- What it does: passes the push of a wearer's sound finger to one link of the prosthetic finger beside it.
- The sound finger is 19.5 mm thick. Its centre runs 26 mm to the side of the link's mid-plane and 2.2 mm above the link's hinge line, which is the axis of its rear hinge. The middle of the ring's band sits 18.5 mm ahead of that axis, towards the fingertip. The sound finger slides up to 10 mm lengthwise in use, and must be able to pull free at once.
- The link's flank is 8.5 mm from its mid-plane, and spans 5 mm below to 7 mm above the hinge line. The ring may be let into it as far as 3 mm from the mid-plane, and must come off with hand tools from the palm side.
- Load: 40 N towards the palm when closing, 20 N the other way when opening.
- Bare skin, sweat, up to 60 °C.
- Ten a year.

A closed ring could not give for a swollen finger, so this one is open over 80° on its far side. That leaves a mouth of about 14 mm with rounded corners. It is about 5 mm narrower than the finger, which therefore cannot leave sideways: it pulls free lengthwise, through the bore. The 21 mm bore gives a 19.5 mm finger room to slide.

It is PETG, printed flat and solid, so that the beads run round the arms and the load never pulls layers apart. The band is 6.5 mm wide, 3.5 mm thick under the finger, where the larger force presses, and 3.1 mm above. The lower arm thickens into the bridge. At its worst section, about 3.7 mm thick, 40 N at 7.7 mm gives 21 MPa.

The root is a dovetail with 45° flanks, slid in from above and held by one 2.2 mm tapping screw from the palm side. Its neck is 4.5 mm wide and 7.3 mm high; if it carried the whole moment alone, it would see about 19 MPa. The underside of the neck rises at 10°, so the root sits only round the screw, and the flanks and the bridge's face take the twist.

The model, in build123d:

```python
"""Drive ring. Open ring that clasps the neighbouring finger, on a bridge with a dovetail root.

The origin is on the axis of the link's rear hinge, in the link's mid-plane; X points to the fingertip,
Y to the neighbouring finger and Z to the finger's back.
"""

import math
from build123d import *

WIDTH = 17
PUSH_GAP = 0.1
LEAD_IN = 0.4
PILOT_D = 1.8
DRILL_POINT = 118
MIDDLE_TOP = 7
RING_X, RING_Y, RING_Z = 18.5, 26, 2.2
RING_D, RING_BORE, RING_BAND = 27.6, 21, 6.5
RING_BORE_RISE = 0.2  # leaves 3.5 under the finger, which presses there, and 3.1 above it
RING_GAP, RING_TIP_R = 40, 1  # half the opening, in degrees, and the radius of its corners
ROOT_Y, ROOT_NECK, ROOT_FLARE = 3.1, 4.5, (6.5, 7.5)  # dovetail
ROOT_RELIEF = 10  # its neck rises off the pocket's floor at this angle, so that its flanks and the bridge's face bear the ring's twist
ROOT_TOP, ROOT_BOTTOM, RING_FOOT = MIDDLE_TOP, -0.5, -4
RING_SCREW_Y = 5.3
RING_PILOT_TOP = 5.9
FAR = 40
FROM_BASE = (Align.CENTER, Align.CENTER, Align.MIN)
AXIS = (0, 0)


def polar(r, angle, at=AXIS):
    return at[0] + r * math.cos(math.radians(angle)), at[1] + r * math.sin(math.radians(angle))


def run_to(point, slope, x=None, z=None):
    """Where a line from the point, at that slope, reaches x or z."""
    rate = math.tan(math.radians(slope))
    return (x, point[1] + (x - point[0]) * rate) if z is None else (point[0] + (z - point[1]) / rate, z)


def tangent(a, ra, b, rb):
    """Slope of a line that touches circles a and b; a radius is negative where the line passes underneath, and 0 for a point."""
    return math.degrees(math.atan2(b[1] - a[1], b[0] - a[0]) + math.asin((rb - ra) / math.dist(a, b)))


def over(r, slope, at=AXIS):
    """Where a line at that slope touches such a circle."""
    return polar(r, slope + 90, at)


def cone_depth(d):
    return d / 2 / math.tan(math.radians(DRILL_POINT / 2))


RING_PILOT = (Vector(RING_X, RING_SCREW_Y, ROOT_BOTTOM), Vector(RING_X, RING_SCREW_Y, RING_PILOT_TOP))


def outline(*corners, mode=Mode.ADD):
    """A polygon, whichever way round it is listed."""
    area = sum(a[0] * b[1] - a[1] * b[0] for a, b in zip(corners, corners[1:] + corners[:1]))
    Polygon(*(corners if area > 0 else corners[::-1]), align=None, mode=mode)


def sector(centre, start, end, mode=Mode.ADD):
    outline(centre, *(polar(FAR / 2, start + (end - start) * k / 6, centre) for k in range(7)), mode=mode)


def disc(centre, r, seam=180, mode=Mode.ADD):
    """A circle that starts and ends at the angle seam."""
    with Locations(Location(centre, seam)):
        Circle(r, mode=mode)


def nearest(sketch, corner):
    return min(sketch.vertices(), key=lambda v: math.dist((v.X, v.Y), corner))


def round_off(sketch, corner, radius):
    fillet(nearest(sketch, corner), radius)


def drill(start, end, d):
    with Locations(Plane(start, z_dir=end - start)):
        Cylinder(d / 2, (end - start).length, align=FROM_BASE, mode=Mode.SUBTRACT)


def pilot(start, end):
    """Blind hole for a tapping screw, with the drill's cone."""
    drill(start, end, PILOT_D)
    with Locations(Plane(end, z_dir=end - start)):
        Cone(PILOT_D / 2, 0, cone_depth(PILOT_D), align=FROM_BASE, mode=Mode.SUBTRACT)


def dovetail(gap):
    """Plan of the ring's root."""
    half, neck = RING_BAND / 2 + gap, ROOT_NECK / 2 + gap
    shift = gap * math.tan(math.atan2(half - neck, ROOT_FLARE[1] - ROOT_FLARE[0]) / 2)  # the flanks keep the same gap
    corners = [(half, ROOT_Y - gap), (half, ROOT_FLARE[0] + shift), (neck, ROOT_FLARE[1] + shift), (neck, WIDTH / 2 + 1)]
    outline(*((RING_X + x, y) for x, y in corners), *((RING_X - x, y) for x, y in corners[::-1]))


centre, outer, face = (RING_Y, RING_Z), RING_D / 2, WIDTH / 2 + PUSH_GAP
above, below = (face, ROOT_TOP), (face, RING_FOOT)
with BuildPart() as ring:
    with BuildSketch(Plane.XY.offset(ROOT_BOTTOM)):
        dovetail(0)
    extrude(amount=ROOT_TOP - ROOT_BOTTOM)
    chamfer(ring.edges().group_by(Axis.Z)[0], LEAD_IN)
    # The root sits on its wide end only, round the screw
    with BuildSketch(Plane.YZ.offset(RING_X)):
        heel = (ROOT_FLARE[0], ROOT_BOTTOM)
        outline(heel, run_to(heel, ROOT_RELIEF, x=face), (face, ROOT_BOTTOM))
    extrude(amount=RING_BAND, both=True, mode=Mode.SUBTRACT)
    pilot(*RING_PILOT)
    with BuildSketch(Plane.YZ.offset(RING_X)) as profile:
        disc(centre, outer, 0)
        outline(above, over(outer, tangent(above, 0, centre, outer), centre), over(-outer, tangent(below, 0, centre, -outer), centre), below)
        disc((RING_Y, RING_Z + RING_BORE_RISE), RING_BORE / 2, 0, Mode.SUBTRACT)
        sector(centre, -RING_GAP, RING_GAP, Mode.SUBTRACT)
        for r in (outer, RING_BORE / 2):
            for way in (1, -1):
                round_off(profile, polar(r, way * RING_GAP, centre), RING_TIP_R)
    extrude(amount=RING_BAND / 2, both=True)
    ends = ring.faces().filter_by(Axis.X).sort_by(SortBy.AREA)[-2:]
    chamfer([e for e in ends.edges() if e.center().Y > face + 0.1], LEAD_IN)

result = ring.part
```
